- Three of these go into each robot arm, 6,000 a year. Each carries a motor's magnetic encoder disc on the tail of a hollow steel shaft, and supports the end of a slower tube inside that shaft.
- Datum: the end face of the brake's hub on the shaft. All heights are from there.
- Shaft tail: 22.06 mm, ending at 4.9 mm.
- A shim of 22 x 28 mm lies on the datum, 0.5 mm thick at nominal sizes.
- Brake: its 31 mm opening surrounds the shaft up to 1 mm. Its three screw heads, 5.5 mm wide on a 62 mm circle, rise to 4 mm.
- Encoder disc: 65 x 44 x 1.5 mm, 13 g, its underside at 5.2 mm.
- Sensor board: from 8 to 9.6 mm, with a 45 mm hole.
- Tube bearing: 17 x 23 x 4 mm, from 5.9 to 9.9 mm. Another disc turns above 10.9 mm.
- 3,030 rpm, up to 85 °C. The hub must not slip on the shaft.

Disc, shaft and bearing must share one axis at 3,030 rpm, so I turn the hub from 6061-T6 bar.

The bore is 22 mm on a 22.06 mm shaft. Aluminium grows more than steel: from 20 to 85 °C the press loses 11.5 × 10⁻⁶ × 65 × 22 = 0.016 mm, and most of the 0.06 mm remains. The boss round it is 28 mm, which matches the shim and clears the brake's 31 mm opening by 1.5 mm all round.

A flange of 54 mm, 1 mm thick, supports the disc from below. The 43.94 mm pilot above it centres the disc with 0.06 mm of play for adhesive. The pilot continues through the sensor board's hole with 0.5 mm of air all round, so that it can also house the tube's bearing.

That bearing slides into a 23.02 mm seat, 5 mm deep. It ends flush with the hub's top at 9.9 mm, 1 mm below the other disc.

CAD program (CadQuery, mm):

```python
"""Large motor encoder hub. The brief's datum, the end face of the brake's hub, lies at z = 110."""

import cadquery as cq

EDGE = 0.3
BOND = 0.06
PRESS = 0.02
PLATE_PILOT_LENGTH = 1.5
BOARD = 1.6
CODE_DISC, CODE_GAP = 1.5, 1.3  # an encoder disc's thickness and its distance from the board, 0.4 from its sensor
HUB_WALL = 3
HUB_WEB = 1
HUB_PLAY = 0.5
MOTOR_SHIM = 0.5
OUTPUT_SHIM = 1
TUBE_BEARING_SECTION, TUBE_BEARING_WIDTH = 3, 4  # 6701 and 6703


class Size:
    """One size of joint. z runs along its axis from the seam to the cap, +x is its side port."""

    def __init__(s, gear_z, gear_length, carrier_flange, plate, stack, winding, neck, tube_end, brake_length, code_bore, code_seat, standoff):
        s.neck, s.code_bore, s.code_seat = neck, code_bore, code_seat
        s.gear_end = gear_z + gear_length
        s.floor = s.gear_end + carrier_flange
        s.stack_z = s.floor + 1 + winding
        s.winding_end = s.stack_z + stack + winding
        s.plate_z = s.winding_end + 1 + PLATE_PILOT_LENGTH
        s.brake_z = s.plate_z + plate
        s.brake_top = s.brake_z + brake_length
        s.hub_end, s.reader_z = s.brake_top - 1, s.brake_z + standoff
        s.motor_disc_z, s.output_disc_z = s.reader_z - CODE_GAP - CODE_DISC, s.reader_z + BOARD + CODE_GAP
        s.tube_bearing, s.tube_bearing_z = tube_end + 2 * TUBE_BEARING_SECTION, s.output_disc_z - OUTPUT_SHIM - TUBE_BEARING_WIDTH
        s.shaft_end = s.tube_bearing_z - 2 * HUB_PLAY


LARGE = Size(
    gear_z=14, gear_length=34,
    carrier_flange=5, plate=5.5,
    stack=20, winding=5.5,
    neck=22, tube_end=17,
    brake_length=18, code_bore=44, code_seat=54,
    standoff=25)


def chamfered(profile):
    """The (radius, z) corners of a profile of (diameter, z) or (diameter, z, chamfer)."""
    corners, out = [cq.Vector(p[0] / 2, p[1]) for p in profile], []
    for k, (corner, given) in enumerate(zip(corners, profile)):
        beside = (corners[k - 1], corners[(k + 1) % len(corners)])
        out += [corner + (b - corner).normalized() * given[2] for b in beside] if len(given) > 2 else [corner]
    return [(round(p.x, 4), round(p.y, 4)) for p in out]


def section(profile):
    return cq.Workplane("XZ").polyline(chamfered(profile)).close()


def motor_hub_profile(s):
    """Pressed on the shaft's tail down to its shim on the brake's hub. It carries the motor's encoder disc and the cable tube's bearing."""
    boss, pilot, seat = s.neck + 2 * HUB_WALL, s.code_bore - BOND, s.tube_bearing + PRESS
    low, web, top = s.hub_end + MOTOR_SHIM, s.motor_disc_z - HUB_WEB, s.tube_bearing_z + TUBE_BEARING_WIDTH
    return [(s.neck, low, EDGE), (boss, low, EDGE), (boss, web), (s.code_seat, web), (s.code_seat, s.motor_disc_z), (pilot, s.motor_disc_z),
            (pilot, top, EDGE), (seat, top, EDGE), (seat, s.shaft_end), (s.neck, s.shaft_end)]


profile = motor_hub_profile(LARGE)

result = section(profile).revolve(360, (0, 0, 0), (0, 1, 0))
```
